Lowest structural piece of an indoor delivery robot; 200 a year. Datum: floor midway between the drive wheels, y forward, mm.
- Nose castors: plates' tops at z 125, swivels at (±180, 280), bolts 51.5 x 61.5 apart.
- Four posts up to a plate at z 232: (±122, -236), (±188, 207).
- Rocker shaft: axis y -170, z 72, in two blocks at x ±84 that stand on z 34; M8 at y -170 and -142.
- Rockers swing at x 100 to 136, down to about z 45, over rubber stops at (±118, 44) that stand on z 34.
- Brakes begin at x ±136, for y within ±55.
- Battery tray: lies at z 131, M4 at (±101, ±235), M6 at (±60, ±234).
- End covers: inner faces at y -377 and 367, M4 at (±115, z 84). Charging contacts at the tail, z 42: M5 at x ±58, live parts within x ±43 and z 27 to 57.
- Drop sensors: M12 at (±121, ±326). Contacts' leads: 18 mm hole at (114, -285).
- Axle caps under the rockers: M6 at (±118, ±17), driven from below through the pan.
- Load: 1.4 kN of body and payload, bending it with about 50 N m; triple for shocks.
- Wet-mopped floors; sills of 10 mm.

The castors need a deck at 125, while the rocker shaft's blocks stand at 34. One sheet folded into a hat section gives both levels, and its turned-down ends carry the covers and contacts. No welding is needed.

I take 6 mm S235, laser-cut, bent with 8 mm inside radii, and powder coated against mop water. The main strip is 268 wide, which stays 2 mm clear of each brake. Less two 9 mm holes for the shaft's blocks, 50 N m gives 50,000 / (250 x 6² / 6) = 33 MPa, and about 100 in a shock, well under the steel's 235.

Wings widen the deck to 440 only between y 194 and 330, where the nose castors and front posts stand. The well's underside is 28 above the floor.  A notch in the tail tab leaves the contacts' live parts free of steel.

The model, in build123d:

```python
"""Chassis pan."""

import math
from build123d import *

SIDES = (-1, 1)


def grid(dx, dy):
    return [(i * dx / 2, j * dy / 2) for i in SIDES for j in SIDES]


HALF_L = 370
WALL = 3  # formed ABS
BUMPER = 10
HEM_SIDE = 70
COVER_Z = 196
COVER_SCREWS = [(-162, COVER_Z), (162, COVER_Z), (-115, 84), (115, 84)]
M6_CLEAR = 6.6
M8_CLEAR = 9
CASTOR_H = 125
CASTORS = grid(360, 560)
CASTOR_HOLES = grid(51.5, 61.5)  # top plate 77 x 67
CASTOR_BOLTS = [(x + dx, y + dy) for x, y in CASTORS for dx, dy in CASTOR_HOLES]
PAN_T, PAN_BEND, PAN_FLOOR, WELL_FROM, WELL_TO, PAN_HALF = 6, 8, 34, -203, 177, 134
WING_HALF, WING_FROM, WING_TO = 220, 194, 330  # over the nose castors
PAN_TOP = CASTOR_H + PAN_T
LOWER_POSTS = [(side * x, y) for side in SIDES for x, y in ((122, -236), (188, 207))]
SMALL_HOLE = 18
PAN_WAY = (114, -285)
BATTERY_FEET = grid(120, 468)
TRAY_SCREWS = grid(202, 470)
BLOCK, BLOCK_Z, BLOCK_SCREWS = (140, 36, 4), 42, [(-58, 0), (58, 0)]
CONTACT = (80, 12, 2)
TAB_Y = HALF_L + BUMPER - WALL
CLIFFS = grid(242, 652)
CLIFF_D = 12
ACCESS_D = 12  # for a driver from below to the screws of the axle caps
TRACK = 396
BRAKE_BACK = -62
ROCKER_Y = -170
CARRIER_T = 36
CAP_SPAN = 34
CARRIER_X = TRACK / 2 + BRAKE_BACK - CARRIER_T / 2
PIVOT_BLOCK_X = 84
PIVOT_FEET = (0, 28)
PIVOT_BLOCK_SCREWS = [(side * PIVOT_BLOCK_X, ROCKER_Y + y) for side in SIDES for y in PIVOT_FEET]
BUFFERS, HANGERS = ([(side * CARRIER_X, y) for side in SIDES] for y in (44, -12))  # BUFFERS are the rubber stops under the rockers; HANGERS, above the rockers, are not on this part


def across(y):
    """The upright plane at y, drawn in x and z; it faces -y."""
    return Plane.XZ.offset(-y)


def outline(points, radius=0):
    """A closed outline, its corners rounded."""
    turn = sum(a[0] * b[1] - a[1] * b[0] for a, b in zip(points, [*points[1:], points[0]]))
    with BuildSketch(mode=Mode.PRIVATE) as shape:
        Polygon(*(points if turn > 0 else points[::-1]), align=None)
        if radius:
            fillet(shape.vertices(), radius)
    return shape.sketch


def both_sides(half):
    """Points of the right half, then their mirror images."""
    return [*half, *[(-u, v) for u, v in reversed(half)]]


def circles(points, d):
    with BuildSketch(mode=Mode.PRIVATE) as holes, Locations(list(points)):
        Circle(d / 2)
    return holes.sketch


def folded(points, thickness, radius=None):
    """The section of a folded sheet along these points of its middle line."""
    radius, points = radius or thickness, [Vector(p) for p in points]
    ways = [(b - a).normalized() for a, b in zip(points, points[1:])]
    lefts = [Vector(-w.Y, w.X) for w in ways]
    mitres = [(a + b) * (thickness / 2 / (1 + a.dot(b))) for a, b in zip([lefts[0], *lefts], [*lefts, lefts[-1]])]
    rim = [p + m for p, m in zip(points, mitres)] + [p - m for p, m in zip(points, mitres)][::-1]
    with BuildSketch(mode=Mode.PRIVATE) as section:
        add(outline([(p.X, p.Y) for p in rim]))
        for point, mitre, before, after in zip(points[1:], mitres[1:], ways, ways[1:]):
            inward = mitre * math.copysign(1, before.cross(after).Z)
            fillet(section.vertices().sort_by_distance(point + inward)[0], radius)
            fillet(section.vertices().sort_by_distance(point - inward)[0], radius + thickness)
    return section.sketch


high, low = PAN_TOP - PAN_T / 2, PAN_FLOOR - PAN_T / 2
tail, nose = PAN_T / 2 - TAB_Y, HALF_L - WALL - PAN_T / 2
line = [(tail, PAN_FLOOR - PAN_T), (tail, high), (WELL_FROM, high), (WELL_FROM, low), (WELL_TO, low), (WELL_TO, high), (nose, high), (nose, HEM_SIDE)]
half = [(PAN_HALF, -HALF_L - 30), (PAN_HALF, WING_FROM), (WING_HALF, WING_FROM), (WING_HALF, WING_TO), (PAN_HALF, WING_TO), (PAN_HALF, HALF_L + 30)]
holes = [([(x, y) for x, y in CASTOR_BOLTS if y > 0] + LOWER_POSTS + PIVOT_BLOCK_SCREWS, M8_CLEAR), (BUFFERS, M6_CLEAR), (BATTERY_FEET, 6), (TRAY_SCREWS, 4),
         ([PAN_WAY], SMALL_HOLE), (CLIFFS, CLIFF_D + 0.5), (grid(2 * CARRIER_X, CAP_SPAN), ACCESS_D)]
with BuildPart() as pan:
    extrude(Plane.YZ * folded(line, PAN_T, PAN_BEND), WING_HALF + 1, both=True)
    extrude(outline(both_sides(half), 5), PAN_TOP + 1, mode=Mode.INTERSECT)
    for points, d in holes:
        extrude(circles(points, d), PAN_TOP, mode=Mode.SUBTRACT)
    for y in (tail, nose):
        extrude(across(y) * circles(COVER_SCREWS[2:], 4), PAN_T, both=True, mode=Mode.SUBTRACT)
    with BuildSketch(across(tail)), Locations((0, BLOCK_Z)):  # the contacts' tags and screws stand free in this notch
        RectangleRounded(CONTACT[0] + 10, BLOCK[1], 4)
        with Locations(BLOCK_SCREWS):
            Circle(5 / 2)
    extrude(amount=PAN_T, both=True, mode=Mode.SUBTRACT)

result = pan.part
```
